Two of these hold a robot's sliding front bumper, one at each side. Each must guide it, end its travel, work a switch and hold a camera.

Datum: the centre of the guide block's foot; y is rearward, z up.
- Guide block 40 wide, 68 long, 26 high. Its 10 mm rod lies at z = 13, is 115 mm long, and has M5 threads in both ends. The rod moves with this piece.
- At rest the piece bears on the block's rear end, y = 34. After 16 mm of rearward travel it meets a lug 16 mm wide, at y = -65, z = -8 to 0.
- Bumper seat at z = 35, four M4 on 28 x 46.
- Camera seat at y = -83, z = -8: two M3, 30 apart, centred 27 mm toward the robot's middle.
- Switch plunger at y = 34, z = 7, 31 mm toward the middle; its leads, a bundle 4 mm thick, pass the rear leg at 50 mm.
- Worst push: 250 N. 1600 a year.

All these faces lie across or along the travel, so a single strip bent into a bridge over the block provides them. It is 2 mm S355, laser-cut, bent twice and zinc-plated, 96 mm wide.

The legs' inner faces are 115 mm apart and clamp the rod's ends. The rear leg rests on the block and presses the plunger. The front leg reaches down to z = -15, where it carries the camera and strikes the lug. With 250 N there, its bend sees about 250 x 37 = 9 N m, or 145 MPa.

Camera holes are cut for both sides, so left and right are the same piece. The rear leg is narrowed to 74 mm low down, which clears the switch's leads on either side. Four 5.4 mm holes in the top take clinch nuts for the bumper.

CAD program (OpenSCAD, mm):

```openscad
// Bumper carrier. Straddles the guide block: its legs hold the rod and end the travel. The front leg carries a camera, with holes for either side; the rear leg works the switch.

$fn = 96;

WALL = 3;
GROOVE_Z = 176;
SLOT_X = 128;
SLOT_Z = 130;
PLATE_T = 8;
SHEET_T = 2;
BEND_R = 3;
CAMERA_Y = -343;
CAMERA_PITCH = 30;
CASTOR_X = 155;
CASTOR_Y = 260;
CASTOR_H = 130;
GUIDE = [40, 68, 26];
GUIDE_PITCH = [28, 46];
CARRIER_W = 96;
SWITCH_AT = [31, 15];
CLEAR_M3 = 3.4;  // ISO 273 medium
CLEAR_M5 = 5.5;
CLINCH_HOLE_M4 = 5.4;
SIDES = [1, -1];
SEAT_TOP = CASTOR_H + PLATE_T;
SKIRT_SEAT = GROOVE_Z - WALL;
CARRIER_Y0 = CAMERA_Y + SHEET_T + CASTOR_Y;  // inner faces of the carrier's legs
CARRIER_Y1 = GUIDE[1] / 2;
GUIDE_ROD_L = CARRIER_Y1 - CARRIER_Y0;

half = SHEET_T / 2;
top = SKIRT_SEAT - SEAT_TOP - half;  // middle of the sheet
camera = SLOT_Z - SEAT_TOP;
front_end = camera - 7;  // lower ends of the legs
rear_end = 2;
eps = 1;

// The four corners of a hole pattern about the origin.
function grid(pitch) = [for (i = SIDES, j = SIDES) [i * pitch[0] / 2, j * pitch[1] / 2]];

// Round bars along z.
module rods(d, places, z0, z1) {
    for (p = places)
        translate([p[0], p[1], z0])
            cylinder(d = d, h = z1 - z0);
}

// The space between the legs, inset to the centres of the bends.
module bend_centres() {
    translate([CARRIER_Y0 + BEND_R, front_end - eps])
        square([GUIDE_ROD_L - 2 * BEND_R, top - half - BEND_R - front_end + eps]);
}

// The section of the bent sheet, in y and z.
module section() {
    reach = 50;
    difference() {
        offset(r = BEND_R + SHEET_T) bend_centres();
        offset(r = BEND_R) bend_centres();
        translate([CARRIER_Y0 - reach, front_end - reach])
            square([GUIDE_ROD_L + 2 * reach, reach]);
        translate([0, rear_end - reach])
            square([CARRIER_Y1 + reach, reach]);
    }
}

difference() {
    rotate([90, 0, 90])
        linear_extrude(CARRIER_W, center = true)
            section();

    // the switch's wires pass beside the rear leg
    for (s = [0, 1])
        mirror([s, 0, 0])
            translate([SWITCH_AT[0] + 6, 0, 0])
                cube([CARRIER_W, GUIDE[1], top - 11]);

    rotate([90, 0, 0]) {
        rods(CLEAR_M5, [[0, GUIDE[2] / 2]], -GUIDE_ROD_L, GUIDE_ROD_L);
        rods(CLEAR_M3,
             [for (s = SIDES, i = SIDES) [s * (CASTOR_X - SLOT_X) + i * CAMERA_PITCH / 2, camera]],
             0, GUIDE_ROD_L);
    }
    rods(CLINCH_HOLE_M4, grid(GUIDE_PITCH), top - SHEET_T, 2 * top);
}
```
